The front cross member of a beach robot's welded frame closes the ends of two 40 × 40 mm long rails, centred 135 mm either side of the middle, with its top and bottom level with theirs. Against its ends stand two bearing plates, whose inner faces lie 212 mm from the middle; they hold a shaft that runs parallel to the member, 99 mm above its axis. On its top stand two stop plates, between 119 and 155 mm right of the middle. When the robot hits a buried object, the stop plates and the right bearing plate twist the member between them by 0.9 kN·m. It lives in salt spray and wet sand, and one is needed a year.

The twist decides this piece, and a closed section carries twist best. The rails fix the outside at 40 × 40 mm, so wall and steel are what I can choose.

With a 2 mm wall the shear stress is 900,000 / (2 × 38² × 2) = 156 MPa. That is above the 136 MPa at which S235 yields in shear. With 3 mm it falls to 900,000 / (2 × 37² × 3) = 110 MPa, and S355 yields at about 205. I take 40 × 40 × 3 in S355, which leaves something for bending and for the welds.

The length is 2 × 212 = 424 mm with two square saw cuts, so the bearing plates butt flat on the ends and close them. There are no holes: everything is welded on, and the tube is powder-coated with the frame.

The model, in CadQuery:

```python
"""Nose tube."""

import cadquery as cq

PLATE = 5
TUBE_WALL, TUBE_CORNER = 2, 3
RAIL = 40
NOSE_WALL, NOSE_CORNER = 3, 4.5  # a snag twists the nose tube between the stop plates and the lift bearing
SILL = 30
SILL_Y = 232


def box_tube(wide, high, length, wall=TUBE_WALL, corner=TUBE_CORNER):
    """A length of rectangular tube along x."""
    bore = (
        cq.Workplane("XY")
        .box(length, wide - 2 * wall, high - 2 * wall)
        .edges("|X")
        .fillet(corner - wall)
    )
    return cq.Workplane("XY").box(length, wide, high).edges("|X").fillet(corner).cut(bore)


tube = box_tube(RAIL, RAIL, 2 * (SILL_Y - SILL / 2 - PLATE), NOSE_WALL, NOSE_CORNER)

result = tube
```
